Design the post that keeps the stamp's handle upright as it slides. Heights are from the post's lower end.

It stands on a 15.2 mm collar with a knurled spigot, 11.05 mm over its crests and 8 mm high, that enters it from below. Outside runs a sleeve bored 12.85 mm; with the handle up, its bearing lies between 49.7 and 84.7 mm. With the handle fully down, the end of the handle's bore comes to 87.2 mm. A return spring, 9.5 mm outside diameter, stands on the spigot and must be kept from bowing. The sleeve is greased.

A sideways push on the handle brings up to 4.7 N·m at the foot. We need 12,000 a year.

A post that guides a sleeve outside and a spring inside is a tube. Drawn half-inch S235 tube, 12.7 mm with a 1 mm wall, gives 0.15 mm of play in the sleeve as it comes, so the outside needs no turning. Its 10.7 mm bore leaves the spring 1.2 mm.

At 85 mm long it reaches past the sleeve's bearing with the handle up, and stops 2.2 mm short of the bore's end with the handle down.

The foot end is reamed to 11 mm, 9 mm deep, for a 0.05 mm press on the spigot; the extra millimetre lets the tube seat on the collar. At that weakest section 4.7 N·m gives 4,700/88 = 53 MPa.

The top is chamfered 0.4 mm outside to lead the sleeve on and 0.3 mm inside for the spring. Nickel plating finishes it.

CAD program (CadQuery, mm):

```python
"""Guide tube."""

import cadquery as cq

TUBE_D = 12.7  # 1/2 inch drawn tube
TUBE_WALL, TUBE_L, TUBE_CHAMFER, TUBE_MOUTH = 1, 85, 0.4, 0.3
SPIGOT_D = 11
SPIGOT_L = 8


def ring(d, bore, length):
    return cq.Workplane("XY").circle(d / 2).circle(bore / 2).extrude(length)


tube = ring(TUBE_D, TUBE_D - 2 * TUBE_WALL, TUBE_L)
tube = tube.faces(">Z").edges(cq.selectors.RadiusNthSelector(-1)).chamfer(TUBE_CHAMFER)
tube = tube.faces(">Z").edges(cq.selectors.RadiusNthSelector(0)).chamfer(TUBE_MOUTH)
tube = tube.faces("<Z").workplane().hole(SPIGOT_D, SPIGOT_L + 1)  # reamed for the tube foot

result = tube
```
